- Covers the electronics of a robot joint module and gives a flat rear mounting face. 2,000 a year, indoors.
- Datum: centre line and output face; depth rearward, x right and y up seen from behind.
- Housing: 53 mm outside, ends at depth 24.43; M2 threads at radius 24.2, 60/180/300°, start at depth 21.
- Motor base: 50.57 mm rim, rear face at 28.1, to be pressed forward.
- Board: rear face 31.7, radius 21; four ears reach radius 23.3 at 41° from the x axis; tab to y -23; leads at the top to radius 22.5.
- Transistors: y 11.4, tops at 32.6, under a 4 mm pad squeezed 20%.
- Power socket: 9.9 wide, y -15.6 to -24.6, up to depth 36.9; feet 12.4 wide, up to 33.2.
- Signal plugs: 6.8 and 5.5 wide, enter upward at x -8.7 and 8.1, y -12.9.
- Thermistor plug: at the left, y 6.5 to 10.7, to radius 22, up to depth 35.2; its leads pass the board's rim, to radius 23.3.
- Lamps: x 13.4, y -5.3, -7.3, -9.3.
- Robot plate: three M2.5 screws, 47.5 mm circle, 0/120/240°.

Two depths are settled by the electronics. The pad wants 3.2 mm above the transistors, so the inner floor lies at 35.8. The power socket ends at 36.9, so the rear face lies at 37 and a flat plate clears it by 0.1 mm. That leaves a 1.2 mm floor.

The 0.1 mm holds at nominal size only. The 1.2 mm board may come 10% thick, which is 0.12 mm and puts the socket 0.02 mm proud of the rear face. So the robot plate's designer is asked for a relief: 0.3 mm deep, 12 mm wide, from y -15 down, as far as the plate covers the socket and its plug. That leaves 0.28 mm over the socket on the thickest board. The cover itself is open there, through the notch for the plug.

The cover is turned from 6061-T6 bar, which carries heat well and needs no die, then milled and anodised. The bore is 42.8 mm for the round of the board. Six milled bays make room for the four ears, the thermistor plug, the leads and the tab. Between them stand six columns, 4.8 mm at the narrowest: three take the long M2 screws, three the M2.5 threads, 5 mm deep.

The cover seats on the motor base and stays 0.15 mm off the housing, so the screws really clamp the base. An 11.9 mm notch lets the power plug in from the side, with 1 mm on each side for signal wires. Openings over the signal plugs join it. Three 1.2 mm holes show the lamps.

CAD program (OpenSCAD, mm):

```openscad
// Rear cover.

$fn = 96;
BODY_FN = 360;
eps = 0.01;

BODY_R = 26.5;
LENGTH = 37;
SEAM = 24.5;
SEAM_GAP = 0.15;  // the cover seats on the motor base, so the seam to the housing stays open
SEAM_EDGE = 0.1;
REAR_EDGE = 0.3;
LEAD_IN = 0.3;
BOLT_R = 23.75;  // rear mounting face: three M2.5 on a 47.5 circle
MOUNT_ANGLE = 0;
SCREW_ANGLE = 60;
RADIAL_ANGLE = 30;
M25 = 2.5;
M25_PITCH = 0.45;
M2_CLEAR = 2.2;
M2_SINK = 3.9;
DRILL_POINT = 140;
MOUNT_THREAD = 5;
COVER_REGISTER_R = 25.35;
REAR_SCREW_R = 24.2;
COVER_BORE_R = 21.4;
COVER_FLOOR = 35.8;
COVER_BAY_R = 23;
COVER_BAY_W = 4.4;
COVER_BAY_ARC = 37;
WALL_REAR = 28.1;
BOARD_TOP = 31.7;
POWER_Y = -11.5;
POWER_W = 9.9;
POWER_BACK = -4.1;
POWER_PLAY = 0.45;
WIRE_WAY = 1;
HEADER_PITCH = 1.25;
HEADER_END = 1.5;
CAN_PORT = [-8.7, -8.4, 4, 0];
SERIAL_PORT = [8.1, -8.4, 3, 0];
// the signal plugs and their wires lie below the rear face
PLUG_BAY_Y = -14.7;
PLUG_BAY_LENGTH = 6;
HEADER_PLAY = 0.6;
PORT_CORNER = 1.1;
LAMPS = [for (k = [0:2]) [13.4, -5.3 - 2 * k]];
LAMP_HOLE = 1.2;
COVER_FRONT = SEAM + SEAM_GAP / 2;
REAR_COVER = [
    [COVER_REGISTER_R, COVER_FRONT, LEAD_IN],
    [BODY_R, COVER_FRONT, SEAM_EDGE],
    [BODY_R, LENGTH, REAR_EDGE],
    [0, LENGTH],
    [0, COVER_FLOOR],
    [COVER_BORE_R, COVER_FLOOR],
    [COVER_BORE_R, WALL_REAR],
    [COVER_REGISTER_R, WALL_REAR]
];

function around(first, count = 3) = [for (k = [0:count - 1]) first + 360 / count * k];

// The points of a turned outline, with its chamfers cut.
function contour(corners) = let (n = len(corners)) [
    for (k = [0:n - 1])
        let (c = corners[k], p = [c[0], c[1]])
        each (len(c) == 2 ? [p] : [
            for (other = [corners[(k + n - 1) % n], corners[(k + 1) % n]])
                let (q = [other[0], other[1]])
                p + (q - p) * c[2] / norm(q - p)
        ])
];

// A blind hole goes on past its thread, for the tap's lead.
function drilled_depth(thread, pitch) = round((thread + 1.5 * pitch + 0.04) * 10) / 10;

function point_depth(diameter) = diameter / 2 / tan(DRILL_POINT / 2);

// A tapped or reamed blind hole that opens on z = 0 and runs to -z.
module blind_hole(size, depth, drill, drill_depth, edge) {
    rotate_extrude()
        polygon([
            [0, eps],
            [size / 2 + edge, eps],
            [size / 2 + edge, 0],
            [size / 2, -edge],
            [size / 2, -depth],
            [drill / 2, -depth],
            [drill / 2, -drill_depth],
            [0, -drill_depth - point_depth(drill)]
        ]);
}

module blind_thread(size, pitch, depth, edge = 0.05) {
    blind_hole(size, depth, size - pitch, drilled_depth(depth, pitch), edge);
}

// A clearance hole with a 90 degree countersink that opens on z = 0 and runs to -z.
module countersunk_hole(size, sink, depth) {
    rotate_extrude()
        polygon([
            [0, eps],
            [sink / 2, eps],
            [sink / 2, 0],
            [size / 2, -(sink - size) / 2],
            [size / 2, -depth],
            [0, -depth]
        ]);
}

// Points along an arc, without its last one.
function arc_points(centre, r, from, to, n = 48) = [
    for (k = [0:n - 1])
        let (a = from + (to - from) * k / n)
        centre + r * [cos(a), sin(a)]
];

module arc_slot(radius, width, arc) {
    h = arc / 2;
    polygon(concat(
        arc_points([0, 0], radius + width / 2, -h, h),
        arc_points(radius * [cos(h), sin(h)], width / 2, h, h + 180),
        arc_points([0, 0], radius - width / 2, h, -h),
        arc_points(radius * [cos(h), -sin(h)], width / 2, 180 - h, 360 - h)
    ));
}

module rounded_rectangle(width, height, r) {
    offset(r = r)
        square([width - 2 * r, height - 2 * r], center = true);
}

function header_length(pins) = HEADER_PITCH * (pins - 1) + 2 * HEADER_END;

// The opening in the rear cover in front of a signal socket.
module plug_bay(port) {
    translate([port[0], PLUG_BAY_Y])
        rounded_rectangle(header_length(port[2]) + 2 * HEADER_PLAY, PLUG_BAY_LENGTH, PORT_CORNER);
}

difference() {
    rotate_extrude($fn = BODY_FN)
        polygon(contour(REAR_COVER));

    for (a = around(RADIAL_ANGLE, 6))
        translate([0, 0, COVER_FLOOR])
            rotate(a)
                mirror([0, 0, 1])
                    linear_extrude(COVER_FLOOR - WALL_REAR + eps)
                        arc_slot(COVER_BAY_R, COVER_BAY_W, COVER_BAY_ARC);

    for (a = around(SCREW_ANGLE))
        rotate(a)
            translate([REAR_SCREW_R, 0, LENGTH])
                countersunk_hole(M2_CLEAR, M2_SINK, LENGTH - WALL_REAR + eps);

    for (a = around(MOUNT_ANGLE))
        rotate(a)
            translate([BOLT_R, 0, LENGTH])
                blind_thread(M25, M25_PITCH, MOUNT_THREAD);

    for (p = LAMPS)
        translate([p[0], p[1], COVER_FLOOR - eps])
            cylinder(h = LENGTH - COVER_FLOOR + 2 * eps, d = LAMP_HOLE);

    translate([0, 0, COVER_FLOOR - eps])
        linear_extrude(LENGTH - COVER_FLOOR + 2 * eps)
            for (port = [CAN_PORT, SERIAL_PORT])
                plug_bay(port);

    // notch for the power plug and the signal wires
    translate([0, POWER_Y + POWER_BACK + POWER_PLAY - BODY_R / 2, BOARD_TOP - POWER_PLAY])
        linear_extrude(LENGTH)
            rounded_rectangle(POWER_W + 2 * WIRE_WAY, BODY_R, PORT_CORNER);
}
```
